The top bar of a patient-lifting portal is bolted to its legs, so that the frame can be carried into a clinic in pieces. A piece inside each corner keeps the joint square.

- Leg and bar: steel tube, 60 mm in the frame's plane and 40 mm deep, meeting in a 45° mitre
- Datum: the inside corner. Sleeved holes for M8 lie on the tubes' mid-depth, 24 and 62 mm along the bar, 50 and 94 mm down the leg
- M8 screws come through from the outer faces and end 10 mm past the inner ones
- Load: a patient at the belt's edge pulls the raised beam sideways and puts about 200 N m on each corner, either way
- It should look slim from the front and have no edge to catch on
- 200 a year

The corner must resist closing as well as opening, so I want a solid knee. I cut it from 25 mm S355 plate, which leaves 7.5 mm of the tubes' depth free on each side. Its arms are 78 mm along the bar and 130 mm down the leg, 13 mm thick at the ends, with a 55 mm radius between them.

When the corner closes, the leg presses on the long arm's end. Only the screws can pull it the other way, chiefly the one 50 mm down, so the force is 200 / 0.08 = 2.5 kN. Where the radius runs out, 62 mm from the end, that is 155 N m. Over 25 x 13² / 6 = 704 mm³ it gives about 220 MPa. At the screw hole 50 mm down the leg, the arm is 16 mm thick and carries the whole 200 N m. Over (25 - 8) x 16² / 6 = 725 mm³ that gives about 275 MPa, against the 345 MPa yield of S355 at this thickness.

A 20 mm S235 plate would be too weak: that hole would see about 390 MPa, against a yield of 225 MPa. The corner is still to be proved by a load test.

The threads are in the bracket, so no nuts show. The screws use 10 mm of them. Three holes go right through. The one at 24 mm lies where the knee is 35 mm thick, so it is blind, 18 mm deep with 14 of thread. Laser cutting, drilling, tapping, breaking the edges and powder coating finish it.

The arms' ends stand 13 mm off the tubes, and would catch if they were left square. So their outer corners are rounded to 8 mm, which leaves a straight step of 5 mm under the round. The short arm has only 10 mm of straight edge there, so a much larger round wouldn't fit. The outline's edges that show are broken by 1 mm ahead of the coating; those against the tubes stay square.

CAD program (CadQuery, mm):

```python
"""Corner bracket. The portal's inside corner is the origin; the arms run along x and y."""

import cadquery as cq

CORNER, CORNER_T, CORNER_LEG, CORNER_R = (78, 130), 25, 13, 55  # S355 plate
CORNER_TIP_R, CORNER_BREAK = 8, 1  # the arms' outer corners, and the edges that show
CORNER_BOLTS = ((24, 62), (50, 94))  # along the top bar and down the leg, from the inside corner

nearest = cq.selectors.NearestToPointSelector

(a, b), leg = CORNER, CORNER_LEG
bracket = (
    cq.Workplane("XY")
    .polyline([(0, 0), (a, 0), (a, leg), (leg, leg), (leg, b), (0, b)])
    .close()
    .extrude(CORNER_T / 2, both=True)
    .edges(nearest((leg, leg, 0)))
    .fillet(CORNER_R)
    .edges(nearest((a, leg, 0)) + nearest((leg, b, 0)))
    .fillet(CORNER_TIP_R)
)
# the edges against the tubes, at x = 0 and y = 0, stay square
bracket = (
    bracket.edges()
    .filter(lambda e: abs(e.Center().z) > 1 and min(e.Center().x, e.Center().y) > 1)
    .chamfer(CORNER_BREAK)
)

# XZ faces -y, so the holes in the top bar are cut with a negative depth
bar, post = cq.Workplane("XZ"), cq.Workplane("YZ")
bracket = (
    bracket.copyWorkplane(bar)
    .pushPoints([(x, 0) for x in CORNER_BOLTS[0][1:]])
    .circle(8 / 2)
    .cutBlind(-20)
    .copyWorkplane(post)
    .pushPoints([(y, 0) for y in CORNER_BOLTS[1]])
    .circle(8 / 2)
    .cutBlind(20)
    .copyWorkplane(bar)
    .pushPoints([(CORNER_BOLTS[0][0], 0)])
    .circle(8 / 2)
    .cutBlind(-14)
    .copyWorkplane(bar)
    .pushPoints([(CORNER_BOLTS[0][0], 0)])
    .circle(6.8 / 2)
    .cutBlind(-18)
)

result = bracket
```
